Frame round the suction mouth of a floor robot. Owners take it off by hand to clean the roller. 50,000 a year.
- Datum: under the wheel axle's middle at floor level, y rearward; mm.
- Chassis opening: x −86.3 to 97.9, y −20.15 to 45.3; floor z 10 to 13. Above its front edge there is room at x −45 and 50. Above the rear edge are windows 16 wide, z 13 to 19, at x −53 and 57.5, with finger recesses below, up to z 11.4.
- A floating frame swings inside on two 2 mm pins at y −12.2, z 9.8. It fills x −80.7 to 85.7, y −14.4 to 37.5. A peg on each side, y 20 to 23, reaches out to x −82.6 and 87.9; the guard's sole stops it when the frame hangs down.
- Roller housing above: underside z 15. A round gear housing, R12.05 about y 7, z 19.5, crosses the right end. Its plate, x −83 to −81, comes down to z 12.4.
- The roller's left bearing, underside z 12.5 at x 84.4 to 93.2, rests on the guard.
- Dust must climb to a port sill at z 26. Soft foam 3 thick faces the sill; its free face is at y 42.8, and a part that ends at y 43.7 squeezes it by 0.9.
- Rugs and thresholds rub underneath.

No tools means snaps. Two front tabs hook 1.5 mm over the chassis floor, and two barbed latches close the rear.

Each latch hangs from the top of the dust ramp and is 0.9 mm thick. The ramp's sloping underside meets its front face at z 22.7, and the chassis edge rides on the barb's upper corner at z 13.9, which leaves 8.8 mm of free length. The barb overlaps the chassis by 0.8 mm. Bending it clear strains the root by about 1.5 × 0.9 × 0.8 / 8.8² = 1.4%, and PC-ABS takes only about 1.5% repeatedly. A latch 1.3 mm thick would meet the ramp lower, with 8.3 mm of free length, and strain by 1.5 × 1.3 × 0.8 / 8.3² = 2.3%. Below the barb the tip is about 1.1 mm thick, since a finger pushes there; it ends at z 8, in reach of a fingertip.

The frame is one injection moulding with walls of about 2 mm. The wall behind the floating frame tapers with its draft from 2.1 mm under the ramp to 1.8 mm at its foot, and the rear bar is about 2 mm thick there; 2.9 mm in the wall and 3.6 mm through the foot would invite sink marks and warping. The bar's top rises toward the rear by 16°, so the mould's slide behind the wall draws out rearward and up, at 20°. The sole is flat at z 5 and slopes up in front and behind, so rug edges slide under it.

Behind the floating frame a wall carries the ramp from z 18.6 to 26.3, just over the sill. Lips end 0.2 mm below the roller housing and the gear housing's plate, and so limit leakage. Two small ribs stand under the bearing with 0.05 mm to spare, so the fitted guard keeps the roller in. The right end is cut to R12.4 round the gear housing.

CAD program (CadQuery, mm):

```python
"""Brush guard. The outer frame, with the latches."""

import cadquery as cq

DRAFT = 0.6
WALL = 3
PLAY = 0.3
CLEAR = 10  # underside above the floor
TAB_Z = CLEAR + WALL + 0.1  # tabs and barbs lie on the chassis floor, with 0.1 of play
ROLLER = (7, 19.5)
GUARD, GUARD_Z, MOUTH = (-86, 97.6, -20, 45), 5, (-81, 86, -11, 22)
GUARD_LATCH_X = (-53, 57.5)
GUARD_TAB_X = (-45, 50)
BARB_Z = TAB_Z
FLOAT_Y = (-14.4, 37.5)
FLOAT_PIVOT = (-12.2, 9.8)
FLOAT_PEG_Y = (20, 23)
HOOD_Z = 15
HOOD_REAR = 43.7
GUARD_RAMP_Z = 18.6
CASE_FOOT_Z = 12.4
INLET_Z = (26, 39)


def drafted(x0, x1, y0, y1, z0, z1, draft=DRAFT):
    """A block from z0 up to z1. The rectangle holds at z0, and the sides lean in toward z1 by the draft."""
    return (
        cq.Workplane("XY", origin=((x0 + x1) / 2, (y0 + y1) / 2, z0))
        .rect(x1 - x0, y1 - y0)
        .extrude(z1 - z0, taper=draft)
    )


def along_x(points, x0, x1):
    """A closed outline in (y, z), extruded from x0 to x1."""
    return cq.Workplane("YZ", origin=(x0, 0, 0)).polyline(points).close().extrude(x1 - x0)


def bore(radius, at, x0, x1):
    """A cylinder along x, its centre at (y, z)."""
    return cq.Workplane("YZ", origin=(x0, at[0], at[1])).circle(radius).extrude(x1 - x0)


def guard_side(wall):
    """The guard's section (y, z): a flat sole between two slopes."""
    y0, y1, top = GUARD[2] + wall, GUARD[3] - wall, CLEAR + 2 + wall
    points = [
        (y0, top),
        (y0 + 0.1, CLEAR + wall / 2),
        (-13 + wall / 3, GUARD_Z + wall),
        (37 - wall / 3, GUARD_Z + wall),
        (y1 - 0.1, CLEAR + wall / 2),
        (y1, top),
    ]
    return along_x(points, -100, 100).edges("|X").edges("<Z").fillet(4)


def guard_body(wall=0.0):
    x0, x1 = GUARD[0] + wall, GUARD[1] - wall
    ends = (
        cq.Workplane("XY", origin=((x0 + x1) / 2, 10, CLEAR + 4))
        .workplane(invert=True)
        .rect(x1 - x0, 100)
        .extrude(CLEAR + 4, taper=DRAFT)
    )
    return guard_side(wall).intersect(ends)


# The upper face of the guard's own ramp, from behind the floating frame to the sill of the inlet, as a line (y, z)
toe_y, toe_z = FLOAT_Y[1] + 0.15, GUARD_RAMP_Z
top_y, top_z = HOOD_REAR, INLET_Z[0] + 0.3
x0, x1, y0, y1 = MOUTH[0], MOUTH[1], FLOAT_Y[0] - PLAY, FLOAT_Y[1] + 0.4

guard = guard_body().cut(guard_body(2))

# Lips that meet the housing and the gear case, the seats of the floating frame's pins, and the saddle under the bearing cap
guard = guard.union(drafted(x0, x1 + 2, y0 - 1.8, y0 - 0.1, GUARD_Z + 3.3, HOOD_Z - 0.2))
for a, b in (
    (y0 + 1, ROLLER[0] - 9.5),
    (ROLLER[0] + 9.5, FLOAT_PEG_Y[0] - 0.7),
    (FLOAT_PEG_Y[1] + 0.7, y1),
):
    guard = guard.union(drafted(x1 + 0.3, x1 + 2, a, b, GUARD_Z + 1.5, HOOD_Z - 0.2))
guard = guard.union(drafted(x0 - 1.9, x0 - 0.2, FLOAT_PEG_Y[1] + 0.7, y1, GUARD_Z + 1.5, CASE_FOOT_Z - 0.2))
for a, b in ((GUARD[0] + 1, x0 - 0.05), (x1 + 0.05, x1 + 5)):
    guard = guard.union(drafted(a, b, y0 - 0.5, FLOAT_PIVOT[0] + 2.4, GUARD_Z + 2, CLEAR + 2))
for y in (ROLLER[0] - 4, ROLLER[0] + 4):
    guard = guard.union(drafted(x1 + 1, 92.5, y - 0.8, y + 0.8, GUARD_Z + 1, ROLLER[1] - 7.05))

guard = guard.cut(drafted(x0, x1, y0, 50, GUARD_Z - 1, CLEAR + 3, 0))
guard = guard.cut(bore(12.4, ROLLER, GUARD[0] - 1, x0))

# Pin holes in the guard's left and right side; the left pin goes in through a wider hole in the outer wall
guard = (
    guard.cut(bore(0.992, FLOAT_PIVOT, x1 - 1, x1 + 7))
    .cut(bore(1.15, FLOAT_PIVOT, x1 + 7, GUARD[1] + 1))
    .cut(bore(0.992, FLOAT_PIVOT, GUARD[0] - 1, x0 + 1))
)

# Rear bar; on it a wall, and the ramp that leads the dust over the sill
rear_bar = [
    (y1, 7.6),
    (GUARD[3] - 0.1, CLEAR + 0.2),
    (GUARD[3] - 0.1, CLEAR + 1.7),
    (y1 - 0.02, CLEAR - 0.3),
]
guard = guard.union(along_x(rear_bar, x0 - 1.5, x1 + 1.5))
for x in GUARD_LATCH_X:
    guard = guard.cut(drafted(x - 8.5, x + 8.5, 39.55, 50, GUARD_Z, CLEAR + 3, 1))
ramp = [
    (y1, CLEAR - 0.8),
    (39.65, CLEAR - 0.8),
    (39.75, 18.8),
    (top_y, top_z - 2.5),
    (top_y, top_z),
    (toe_y, toe_z),
]
guard = guard.union(
    along_x(ramp, x0, x1).intersect(drafted(x0 + 0.2, x1 - 0.2, 0, 60, CLEAR - 1, 30))
)

# Two barbed latches hang from the ramp, 0.9 thick so that they bend clear at 1.4% strain; two tabs stand in front
latch = [
    (top_y - 0.7, 8),
    (top_y + 0.35, 8),
    (top_y + 0.45, BARB_Z),
    (GUARD[3] + 1.1, BARB_Z),
    (GUARD[3] + 1.1, BARB_Z + 0.8),
    (top_y + 0.1, BARB_Z + 4.4),
    (top_y, top_z - 2.5),
    (top_y - 0.87, top_z - 2.5),
]
for x in GUARD_LATCH_X:
    guard = guard.union(along_x(latch, x - 7, x + 7))
tab = [
    (GUARD[2] - 1.7, TAB_Z),
    (GUARD[2], TAB_Z),
    (GUARD[2], 11.5),
    (GUARD[2] + 1.9, 11.5),
    (GUARD[2] + 1.9, TAB_Z + 1.5),
    (GUARD[2], TAB_Z + 1.5),
    (GUARD[2] - 1.7, TAB_Z + 0.6),
]
for x in GUARD_TAB_X:
    guard = guard.union(along_x(tab, x - 5, x + 5))

result = guard
```
